Design the cover that closes the underside of a micro servo and holds its lead. It meets a 23.2 x 12.2 mm sleeve whose straight inner edges have a rebate, 22.2 x 11.2 mm over its outside and 0.55 mm deep, which is left out for 2.8 mm at the lead. All depths run down from that seam. A circuit board of 20 x 9.5 mm, notched 2.05 mm round the screws, has its underside at 3.6; solder tags reach 4.2. The motor, 8 x 10 mm and 6.1 mm off centre, ends at 2.8. Four 1.2 x 18 mm screws with heads 2.1 mm across and 0.75 high enter from below on a 20.4 x 9.4 mm grid, and must reach at least 13.3 mm above the seam. Three 0.9 mm wires leave side by side at the seam, in the middle of the end away from the motor, and get tugged. There is 7.7 mm of room below the seam, dust around it, and a need for 300,000 a year.

A plain tray does this job: ABS, injection moulded, 5.4 mm deep, with a 1 mm floor and 1 mm walls. It narrows downward, so it leaves the mould without slides.

The screw heads set the corners. To reach far enough up they seat 0.85 mm inside the base, which also keeps them from standing proud. That relief would thin the floor to about 0.4 mm beside the screw columns, so the floor is raised to 1.6 mm there. The raised corners double as ledges 0.2 mm under the board. The columns are cut back where the motor's end comes down.

For the lead there is a notch of 2.8 x 0.9 mm. A rib 0.2 mm high in it squeezes the wires by about a fifth against the sleeve, so a tug does not go straight to the solder joints. A lip 0.45 mm thick and high enters the rebate against dust; it stops short of the corners and the lead.

CAD program (build123d, mm):

```python
"""Bottom cover. A tray with the board's ledges, the notch for the lead and a lip that enters the middle case, which is the sleeve above it.
Heights are above the base; the seam is at 5.4."""

import math
from build123d import *

CASE_L, CASE_W, CORNER_R = 23.2, 12.2, 0.5
WALL, FLOOR = 1, 1
DRAFT, FULL_DRAFT = 0.6, 1
LOWER_SEAM = 5.4
UPPER_SEAM = 15.7
ROOM_L, ROOM_W = CASE_L - 2 * WALL, CASE_W - 2 * WALL
BASE_EDGE_R = 0.3
LIP_T, LIP_H, LIP_PLAY, LIP_END = 0.45, 0.45, 0.05, 3.2
SCREW_INSET, SCREW_SEAT = 1.4, 0.85
SCREW_GRID = (CASE_L - 2 * SCREW_INSET, CASE_W - 2 * SCREW_INSET, 2, 2)
SCREW_HOLE_D = 1.32
COLUMN_R = 1.75
RELIEF_R = (2.6, 1.5)
LEDGE_R, LEDGE_TOP = 2.75, 1.6
STAGES = [(0.2, 9, 47, 20, 0.5), (0.25, 9, 39, 20, 0.5), (0.3, 9, 31, 25, 0.35), (0.4, 7, 23, 25, 0.3)]
CENTRES = [module * (pinion + wheel) / 2 for module, pinion, wheel, *_ in STAGES]
OUTPUT_X = -(CASE_L - CASE_W) / 2
PIN_X = OUTPUT_X + CENTRES[-1]
MOTOR_X = PIN_X + CENTRES[0]
DECK_T = 1.1
DECK_UNDER = UPPER_SEAM - DECK_T
POCKET_PLAY = 0.1
MOTOR_D = 10
MOTOR_FLATS = 8
MOTOR_L = 12
BOARD_T = 0.8
BOARD_Z = DECK_UNDER - MOTOR_L - BOARD_T
WIRE_D, NOTCH_PLAY = 0.9, 0.1
PINCH_W, PINCH_H = 0.6, 0.2
ON_BASE = (Align.CENTER, Align.CENTER, Align.MIN)


def level(z):
    return Plane.XY.offset(z)


def lean(height, degrees):
    return height * math.tan(math.radians(degrees))


def drafted(outline, z, height, angle=DRAFT):
    """Prisms that start at level z and narrow by the draft; a negative height runs down."""
    prisms = []
    for face in outline.faces():
        with BuildPart() as prism:
            extrude(level(z) * face, amount=height, dir=(0, 0, 1))
            draft(prism.faces().filter_by(Plane.XY, reverse=True), level(z) if height > 0 else -level(z), angle)
        prisms.append(prism.part)
    return prisms


def corner_columns(radius):
    """The four screw columns in plan, each run out into its corner."""
    with BuildSketch() as columns:
        with GridLocations(SCREW_GRID[0] + 2 * radius, SCREW_GRID[1] + 2 * radius, 2, 2):
            RectangleRounded(4 * radius, 4 * radius, radius)
    return columns.sketch


def case_outline(length):
    with BuildSketch() as outline:
        RectangleRounded(length, CASE_W, CORNER_R)
    return outline.sketch


def case_room(column_r, play=0):
    """The inside of the case in plan, between walls and columns."""
    with BuildSketch() as room:
        Rectangle(ROOM_L - 2 * play, ROOM_W - 2 * play)
        add(corner_columns(column_r + play), mode=Mode.SUBTRACT)
    return room.sketch


def seam_lip(play=0):
    """The dust lip of the lower seam in plan; it stops short of the corners and the lead."""
    with BuildSketch() as lip:
        Rectangle(ROOM_L + 2 * (LIP_T + play), CASE_W - 2 * (LIP_END - play))
        Rectangle(CASE_L - 2 * (LIP_END - play), ROOM_W + 2 * (LIP_T + play))
        Rectangle(ROOM_L - 4 * play, ROOM_W - 4 * play, mode=Mode.SUBTRACT)
        with Locations((-CASE_L / 2, 0)):
            Rectangle(4 * WALL, 3 * WIRE_D + NOTCH_PLAY + 2 * (LIP_PLAY - play), mode=Mode.SUBTRACT)
    return lip.sketch


def flat_can(grow=0):
    """The motor's outline: a circle with two flats."""
    with BuildSketch() as can:
        Circle(MOTOR_D / 2 + grow)
        Rectangle(MOTOR_FLATS + 2 * grow, 2 * MOTOR_D, mode=Mode.INTERSECT)
    return can.sketch


with BuildPart() as cover:
    add(drafted(case_outline(CASE_L), LOWER_SEAM, -LOWER_SEAM))
    fillet(cover.edges().group_by(Axis.Z)[0], BASE_EDGE_R)
    add(drafted(case_room(COLUMN_R), LOWER_SEAM, FLOOR - LOWER_SEAM, FULL_DRAFT), mode=Mode.SUBTRACT)
    # Room for the motor's end, and ledges under the board's corners
    with Locations((MOTOR_X, 0)):
        add(drafted(flat_can(POCKET_PLAY), LOWER_SEAM, BOARD_Z - LOWER_SEAM), mode=Mode.SUBTRACT)
    with BuildSketch(level(FLOOR)):
        with GridLocations(*SCREW_GRID):
            Circle(LEDGE_R)
        Rectangle(CASE_L - WALL, CASE_W - WALL, mode=Mode.INTERSECT)
    extrude(amount=LEDGE_TOP - FLOOR, taper=FULL_DRAFT)
    extrude(level(LOWER_SEAM) * seam_lip(), amount=LIP_H)
    # Reliefs for the screw heads
    with GridLocations(*SCREW_GRID):
        Cone(*RELIEF_R, SCREW_SEAT, align=ON_BASE, mode=Mode.SUBTRACT)
        Cone(SCREW_HOLE_D / 2, SCREW_HOLE_D / 2 + lean(LOWER_SEAM, DRAFT), LOWER_SEAM, align=ON_BASE, mode=Mode.SUBTRACT)
    with GridLocations(CASE_L, CASE_W, 2, 2):
        Box(2 * SCREW_INSET, 2 * SCREW_INSET, SCREW_SEAT, align=ON_BASE, mode=Mode.SUBTRACT)
    # Notch for the lead, and the rib that pinches it against the middle case
    with Locations((-CASE_L / 2, 0, LOWER_SEAM - WIRE_D)):
        Box(4 * WALL, 3 * WIRE_D + NOTCH_PLAY, WIRE_D, align=ON_BASE, mode=Mode.SUBTRACT)
    with BuildSketch(Plane.XZ.shift_origin(((WALL - CASE_L) / 2, 0, LOWER_SEAM - WIRE_D))):
        Trapezoid(PINCH_W, PINCH_H, 50, align=(Align.CENTER, Align.MIN))
    extrude(amount=(3 * WIRE_D + NOTCH_PLAY) / 2, both=True)

result = cover.part
```
